An arm holds a sliding suction plunger 33 mm from a pivot on a gripper's beam. Heights count from the beam's face, where the arm lies. At the pivot, a fixed disc with a 23.5 mm flange, 3.5 mm thick, and an 18 mm pilot reaching 3.9 mm below it clamps the arm with 1.4 kN; the pilot must not touch the beam. The plunger's 7 mm hexagonal stem runs in a bush 10.56 mm across, fitted from behind between 16 and 21 mm. Its 10.8 mm tail collar slides behind the bush, with two keys 12.5 mm across and 3.6 mm wide. An 11 mm spring and the plunger's 9.3 mm shoulder bear on the front end at 22.5 mm. A cup torn off pulls 12.7 N forward. Production is 300 a year, for dry use.

Two jobs set the shape: a flat clamped pad and a long guide. The piece is PA12, laser-sintered with the boss upright so that seat and guide keep their section. The guide is then bored.

The plate is 8 mm thick, which leaves 4.5 mm under the flange and keeps the pilot 0.6 mm off the beam. At 27 mm wide, its rim beside the 24 mm seat is 1.5 mm, and 1 mm at the pad's end, so the seat is stepped; a cone would spread that rim. The 16 mm boss leaves 1.5 mm outside the 13 mm keyways. The collar's bore is 11 mm and the bush's seat 10.5 mm, so the bush passes freely until its seat. A 1.5 mm front wall with a 7.7 mm hexagonal opening holds it in. The tear-off moment is 12.7 x 33 = 420 N mm, at most 15 MPa on the ring under the flange.

The model, in OpenSCAD:

```openscad
// Arm.

$fn = 96;
eps = 0.01;

EDGE = 0.6;  // radius on the outer edges of the sintered pieces
LEAD_IN = 0.4;
SMALL_LEAD_IN = 0.3;
SWIVEL_PLAY = 0.5;  // across a disc in its seat
DISC_D = 23.5;
FLANGE_T = 3.5;  // the flange clamps, the pilot is the pivot
PILOT_D = 18;
SEAT_D = DISC_D + SWIVEL_PLAY;
PIVOT_D = PILOT_D + SWIVEL_PLAY;
ARM_W = 27;
ARM_T = 8;
PAD_L = 26;
PAD_CORNER = 1.5;
KNEE_BLEND = 6;
ARM_REACH = 33;
BOSS_D = 16;
BOSS_L = 22.5;
RIM_T = 1.5;  // the boss's front wall holds the bush in and clears the stem
RIM_AF = 7.7;
BUSH_SEAT_D = 10.5;
BUSH_L = 5;
GUIDE_D = 11;  // the collar's bore
KEYWAY_D = 13;
KEYWAY_W = 4;
KEYWAY_OVERRUN = 0.5;
BUSH_Z = BOSS_L - RIM_T - BUSH_L;

half = ARM_W / 2;
knee = -PAD_L / 2;
boss = BOSS_D / 2;

// The flanks run from the pad's corners to their tangent points on the boss
run = ARM_REACH + knee;
angle = atan2(run, half) - acos(boss / norm([half, run]));

// Centre of the blend between the pad's side and the flank
knee_x = half - KNEE_BLEND;
knee_y = (boss - KNEE_BLEND - knee_x * cos(angle)) / sin(angle) - ARM_REACH;

// Quarter round of radius EDGE, counterclockwise from the angle start
function edge_round(x, z, start) =
    [for (i = [0:12]) [x + EDGE * cos(start + i * 7.5), z + EDGE * sin(start + i * 7.5)]];

// Half section of an opening from the rear, with its lead-in
function rear_opening(r, top) =
    [[0, -eps], [r + LEAD_IN, -eps], [r + LEAD_IN, 0], [r, LEAD_IN], [r, top], [0, top]];

// A disc with both rims rounded
module rounded_disc(r, h) {
    rotate_extrude()
        polygon(concat(
            [[0, 0]],
            edge_round(r - EDGE, EDGE, -90),
            edge_round(r - EDGE, h - EDGE, 0),
            [[0, h]]
        ));
}

module plate() {
    hull() {
        for (side = [-1, 1]) {
            translate([side * (half - PAD_CORNER), -knee - PAD_CORNER, 0])
                rounded_disc(PAD_CORNER, ARM_T);
            translate([side * knee_x, knee_y, 0])
                rounded_disc(KNEE_BLEND, ARM_T);
        }
        translate([0, -ARM_REACH, 0])
            rounded_disc(boss, ARM_T);
    }
}

module boss_body() {
    rotate_extrude()
        polygon(concat(
            [[0, 0], [boss, 0]],
            edge_round(boss - EDGE, BOSS_L - EDGE, 0),
            [[0, BOSS_L]]
        ));
}

// The stepped seat of a clamp disc, with its lead-ins.
module disc_seat(face, floor_z, back) {
    seat = SEAT_D / 2;
    pivot = PIVOT_D / 2;
    rotate_extrude()
        polygon([
            [0, face + eps],
            [seat + SMALL_LEAD_IN, face + eps],
            [seat + SMALL_LEAD_IN, face],
            [seat, face - SMALL_LEAD_IN],
            [seat, floor_z],
            [pivot + SMALL_LEAD_IN, floor_z],
            [pivot, floor_z - SMALL_LEAD_IN],
            [pivot, back - eps],
            [0, back - eps]
        ]);
}

module keyways() {
    top = BUSH_Z + KEYWAY_OVERRUN;
    intersection() {
        rotate_extrude()
            polygon(rear_opening(KEYWAY_D / 2, top));
        rotate([90, 0, 0])
            linear_extrude(BOSS_D, center = true)
                for (side = [0, 1])
                    mirror([side, 0])
                        polygon(rear_opening(KEYWAY_W / 2, top));
    }
}

// Hexagonal way through the front wall, chamfered at the front
module stem_way() {
    translate([0, 0, BUSH_Z])
        cylinder(d = RIM_AF / cos(30), h = BOSS_L - BUSH_Z + eps, $fn = 6);
    translate([0, 0, BOSS_L - SMALL_LEAD_IN])
        cylinder(
            r1 = RIM_AF / 2 / cos(30),
            r2 = (RIM_AF / 2 + SMALL_LEAD_IN + eps) / cos(30),
            h = SMALL_LEAD_IN + eps,
            $fn = 6
        );
}

// Plunger guide, from the rear: the collar's bore with two keyways, the bush's seat, and the stem's way through the front wall
module plunger_guide() {
    rotate_extrude()
        polygon(concat(
            [for (p = rear_opening(GUIDE_D / 2, BUSH_Z - SMALL_LEAD_IN)) if (p[0] > 0 || p[1] < 0) p],
            [
                [BUSH_SEAT_D / 2, BUSH_Z],
                [BUSH_SEAT_D / 2, BUSH_Z + BUSH_L],
                [0, BUSH_Z + BUSH_L]
            ]
        ));
    keyways();
    stem_way();
}

difference() {
    union() {
        plate();
        // The boss runs through to the back, where its square edge stands out of the plate's rounded one
        translate([0, -ARM_REACH, 0])
            boss_body();
    }
    disc_seat(ARM_T, ARM_T - FLANGE_T, 0);
    translate([0, -ARM_REACH, 0])
        plunger_guide();
}
```
